Two battery packs slide into a drone's stern, and this hatch shuts them in and keeps them on their plugs. The opening is 157 mm wide and 49.6 high in a flat 0.8 mm wall. From its centre, M4 threads sit 86 mm to each side, just behind the wall. The packs' ends are centred 39 mm to each side, 7 mm inside the wall's outer face, and foam pads fill that gap. Each pack may lean on the hatch with about 20 N. The hull's underside lies 26.7 mm above the centre, and a cargo container 31 mm below it. Staff change packs by hand, in rain too, and must not lose loose hardware. Output is 20 a year.

Only two threads, 172 mm apart, hold the hatch against both packs, so it is a beam. A flat plate of 1.2 mm would simply bow outwards. Two outside ribs, 9 mm high and 1.6 thick, make it nearly a hundred times as stiff. With 20 N at each pack the middle then moves about 3 mm, at some 10 MPa. The ribs are highest between the packs and run down towards the screws, as the moment does.

At this volume it is printed in PA12 and painted. The plate is 186 x 51.6 mm, which fits below the hull's underside. A shallow lip, 156.4 x 49 mm, locates it in the opening with 0.3 mm of play all round.

At each end a boss 14 mm high takes a threaded insert. A thumb screw with a waisted shank is screwed through the insert and then hangs captive in the hatch.

The part in CadQuery (millimetres):

```python
"""Battery hatch."""

import cadquery as cq

PLAY = 0.3  # round what slides in a printed piece
SHELL = 0.8
PACK_H = 44
PACK_X = 39
CHAMBER_W = 157
CHAMBER_WALL = 0.8
LINING_T = 3
CHAMBER_H = PACK_H + 2 * (LINING_T + CHAMBER_WALL)
HATCH_SCREWS = 86
HATCH_T = 1.2
HATCH_RIB = 9
HATCH_BOSS = 14


def ring(half):
    """A closed outline from its half at positive x."""
    return [*half, *[(-x, y) for x, y in reversed(half)]]


hatch = (
    cq.Workplane("XY")
    .box(2 * HATCH_SCREWS + 14, CHAMBER_H, HATCH_T, centered=(True, True, False))
    .edges("|Z")
    .fillet(6)
)

# two ribs, stiff enough to keep the packs on their plugs
rib = ring([(HATCH_SCREWS + 5, HATCH_T / 2), (HATCH_SCREWS + 5, 3), (PACK_X + 10, HATCH_T + HATCH_RIB)])
for y in (16, -16):
    hatch = hatch.union(
        cq.Workplane("XZ", origin=(0, y, 0)).polyline(rib).close().extrude(0.8, both=True)
    )

# a lip that enters the hull's opening
lip = (
    cq.Workplane("XY")
    .rect(CHAMBER_W - 2 * PLAY, CHAMBER_H - 2 - 2 * PLAY)
    .rect(CHAMBER_W - 2 * PLAY - 2, CHAMBER_H - 4 - 2 * PLAY)
    .extrude(0.1 - SHELL)
)

bosses = cq.Workplane("XY").rarray(2 * HATCH_SCREWS, 1, 2, 1).circle(5).extrude(HATCH_BOSS)

result = (
    hatch.union(lip)
    .union(bosses)
    .faces(">Z")
    .workplane(origin=(0, 0, 0))
    .rarray(2 * HATCH_SCREWS, 1, 2, 1)
    .hole(2 * 2.5)
)
```
